- Carries a pump motor's ring magnet on a fixed shaft and drives the impeller.
- Datum: the magnet's middle, forward positive.
- Magnet: brittle ferrite, 16 mm across, 28 mm long, bore 7 mm with two keyways 2 mm wide and 1 mm deep.
- Shaft: stainless steel, 3 mm, stationary. Thrust washers face the rotor at -16.2 and +36 mm.
- Impeller: hub from 18.6 to 33.5 mm, smallest bore 5.6 mm. Its driving lug spans 75 degrees, radius 3.4 to 4.9 mm, from 15.8 to 18.6 mm.
- The motor starts weakly and in either direction, so the magnet must turn at least 120 degrees before it picks up the impeller.
- For cleaning, pulling the impeller must draw the magnet out too.
- 3,000 rpm; 0.13 N m peak at starting.
- Runs in water-based cleaner with fine grit, up to 35 °C, its only lubricant.
- 20,000 a year.

Pressing a sleeve into brittle ferrite could crack it, so I mould the sleeve through the magnet. Plastic fills the two keyways against turning, and a flange at each end, 12 mm across and 1.5 mm thick, stops it sliding. Acetal runs well on wet stainless steel, so the sleeve is its own bearing. The bore is 3.2 mm over a 14 mm length, and widens towards both ends as draft for the core pins.

A lug of 75 degrees on the front flange meets the impeller's, which leaves 360 - 2 x 75 = 210 degrees of free run. At starting it carries 130 / 4.15 = 31 N on about 1.5 x 2.5 mm, or 8 MPa.

The impeller turns on a 5.4 mm stem with two barbs. A slit lets the stem's halves close by 0.35 mm as the impeller snaps on, a strain of about 1.5 x 2.1 x 0.35 / 10.2² = 1.1%. The barbs then pull the rotor out with the impeller. Two slides in the mould free them.

The model, in FreeCAD:

```python
"""Rotor sleeve."""

import FreeCAD as App
import Part
from FreeCAD import Vector

CORE_Z = -24.5
CORE_L = 28
SHAFT_BORE = 3.2
MAGNET_D, MAGNET_BORE, SLEEVE_D, SLEEVE_T, SLEEVE_LAND = 16, 7, 12, 1.5, (-3, 11)  # the sleeve runs on this length of its bore, counted from the magnet's middle
DOG_Z, DOG_R, DOG_ARC = -6, (3.4, 4.9), 75
STEM_R, STEM_BARB, STEM_HOOK_Z, STEM_SLIT_Z = 2.7, 0.45, 9.2, -1  # the impeller snaps onto the sleeve's slit stem, so that both come out together
VANE_Z = (3.4, 11.3)


def turned(points):
    """A closed (r, z) outline revolved about z."""
    outline = [Vector(r, 0, z) for r, z in points]
    face = Part.Face(Part.makePolygon(outline + outline[:1]))
    return face.revolve(Vector(0, 0, 0), Vector(0, 0, 1), 360)


def sector(r0, r1, arc, z0, z1):
    """Part of a ring, from z0 to z1."""
    base, up = Vector(0, 0, z0), Vector(0, 0, 1)
    return Part.makeCylinder(r1, z1 - z0, base, up, arc).cut(Part.makeCylinder(r0, z1 - z0, base, up))


def stack_of(rows):
    """A ruled loft through rectangles (z, x0, x1, y0, y1)."""
    wires = []
    for z, x0, x1, y0, y1 in rows:
        wires.append(Part.makePolygon([Vector(x0, y0, z), Vector(x1, y0, z), Vector(x1, y1, z), Vector(x0, y1, z), Vector(x0, y0, z)]))
    return Part.makeLoft(wires, True, True)


def make_magnet():
    base = Vector(0, 0, -CORE_L / 2)
    magnet = Part.makeCylinder(MAGNET_D / 2, CORE_L, base)
    magnet = magnet.cut(Part.makeCylinder(MAGNET_BORE / 2, CORE_L, base))
    key = Part.makeBox(MAGNET_BORE + 2, 2, 2 * CORE_L, Vector(-(MAGNET_BORE + 2) / 2, -1, -CORE_L))
    return magnet.cut(key)  # keys it to the sleeve


def stem_slit():
    return stack_of([(z - CORE_Z, -w, w, -4 - w, 4 + w) for z, w in ((STEM_SLIT_Z, 0.6), (VANE_Z[1], 0.75))])


def make_rotor_sleeve():
    bore, end = SHAFT_BORE / 2, CORE_L / 2 + SLEEVE_T
    top, hook, tip = DOG_Z - CORE_Z, STEM_HOOK_Z - CORE_Z, VANE_Z[1] - CORE_Z
    barbs = turned([(STEM_R - 0.3, hook), (STEM_R + STEM_BARB, hook), (STEM_R + STEM_BARB, hook + 0.4), (STEM_R - 0.1, tip), (STEM_R - 0.3, tip)])
    barbs = barbs.common(Part.makeBox(2 * (STEM_R + 1), 3, tip - hook, Vector(-STEM_R - 1, -1.5, hook)))
    sleeve = turned([(bore + 0.12, -end), (SLEEVE_D / 2, -end), (SLEEVE_D / 2, end), (DOG_R[0] - 0.15, end), (DOG_R[0] - 0.2, top), (STEM_R, top), (STEM_R, hook),
                     (STEM_R - 0.05, tip), (bore + 0.23, tip), (bore, SLEEVE_LAND[1]), (bore, SLEEVE_LAND[0])])
    sleeve = sleeve.fuse(barbs).removeSplitter()
    sleeve = sleeve.cut(make_magnet()).cut(stem_slit())
    return sleeve.fuse(sector(STEM_R, DOG_R[1], DOG_ARC, end, top - 0.2)).removeSplitter()


result = make_rotor_sleeve()
Part.show(result)
```
